- Job: keeps the battery of a floor sweeping robot from sliding forward. Two stops share the work, 52 mm either side of the middle.
- Battery: 3.2 kg, 76 mm high, edges rounded to 4 mm. It stands on pads 6 mm above a 4 mm steel chassis plate, which may be drilled and tapped.
- Load: the robot hits a wall at 0.4 m/s and stops within 5 mm, so the peak is 0.4² / 0.005 = 32 m/s². That is 102 N, or 51 N a stop.
- Room: 26 mm of plate ahead of the battery's front face.
- Service: the battery leaves forward, so the stops must come off with it in place, from above.
- Indoors, dry. 3,000 a year.

The stop has to catch a flat face that only starts 10 mm above the plate, and to come off while the battery is still there. So it is an angle whose foot points away from the battery, where a driver reaches both screws from above.

I cut it from 3 mm S235 by laser and fold it once. The upright is 26 mm high, which gives 16 mm of contact above the battery's rounded edge. It is 24 mm wide, and the foot is 24 mm long, inside the 26 mm of plate.

Two 4.5 mm holes, 12 mm apart, take M4 screws. The weakest section runs across them: 15 mm of steel, 3 mm thick. Even if all of 51 N × 26 mm reached it, the stress would be about 60 MPa, a quarter of the yield strength.

The part in CadQuery (millimetres):

```python
"""Battery stop. Its origin lies on the chassis plate, under its face toward the battery."""

import cadquery as cq

CLEAR = {3: 3.4, 4: 4.5, 5: 5.5, 8: 9}  # clearance holes; a tapped hole is drawn at its thread's size
PLATE = 3
BATTERY_STOP = (24, 24, 26)
BATTERY_STOP_SCREWS = [(-6, -15), (6, -15)]


wide, foot, high = BATTERY_STOP

# a sheet bent to an inside radius of one thickness
stop = (
    cq.Workplane("YZ")
    .moveTo(-foot, 0)
    .lineTo(-2 * PLATE, 0)
    .tangentArcPoint((0, 2 * PLATE), relative=False)
    .lineTo(0, high)
    .lineTo(-PLATE, high)
    .lineTo(-PLATE, 2 * PLATE)
    .tangentArcPoint((-2 * PLATE, PLATE), relative=False)
    .lineTo(-foot, PLATE)
    .close()
    .extrude(wide / 2, both=True)
)
screws = cq.Workplane("XY").pushPoints(BATTERY_STOP_SCREWS).circle(CLEAR[4] / 2).extrude(PLATE)

result = stop.cut(screws)
```
